This is the backbone of a flail mower's rotor, which runs at 2,290 rpm in bearings 1,306 mm apart. It carries 27 blade sets of about 0.57 kg each at 45 mm pitch; they hang on bolts 64 mm from the axis, and their 35 mm wide eyes must turn freely over the tube. End discs 30 mm thick close it, with outer faces 628 mm from mid-length. At each end a fixed bearing housing, 71 mm in diameter, reaches in to 640 mm from mid-length, and its 98 mm flange to 653 mm. Long grass and twine try to wind in there and must be kept off the bearing. One is needed for each of 1,000 mowers a year.

Stiffness at speed asks for the largest tube that the blades allow. Their eyes reach in to 64 - 17.5 = 46.5 mm from the axis, so a standard 88.9 mm tube clears them by 2 mm.

With a 5.5 mm wall it weighs 11.3 kg/m, or 24 kg/m with the blades. For that load and span the first bending speed is (π/L)²·√(EI/m) = 607 rad/s, about 5,800 rpm. The thinner shaft ends lower it somewhat, but running speed is only 2,290.

The bore, 77.9 mm, passes over the 71 mm housing with 3.4 mm all round. I therefore make the tube 1,298 mm long, so each end overlaps its housing by 9 mm and stops 4 mm short of the flange. Twine winds on the tube, not on the shaft.

It is S235, which welds easily, sawn to length. Straightening and balancing follow once everything is welded on.

The part in OpenSCAD (millimetres):

```openscad
// Rotor tube.

$fn = 192;

tube_d = 88.9;
tube_wall = 5.5;
tube_half = 649;  // the tube's ends run over the bearing housings, and keep twine and grit off them

bore = tube_d - 2 * tube_wall;
outside = tube_d;
length = 2 * tube_half;
at = -tube_half;

eps = 0.1;

translate([0, 0, at])
    difference() {
        cylinder(d = outside, h = length);
        translate([0, 0, -eps])
            cylinder(d = bore, h = length + 2 * eps);
    }
```
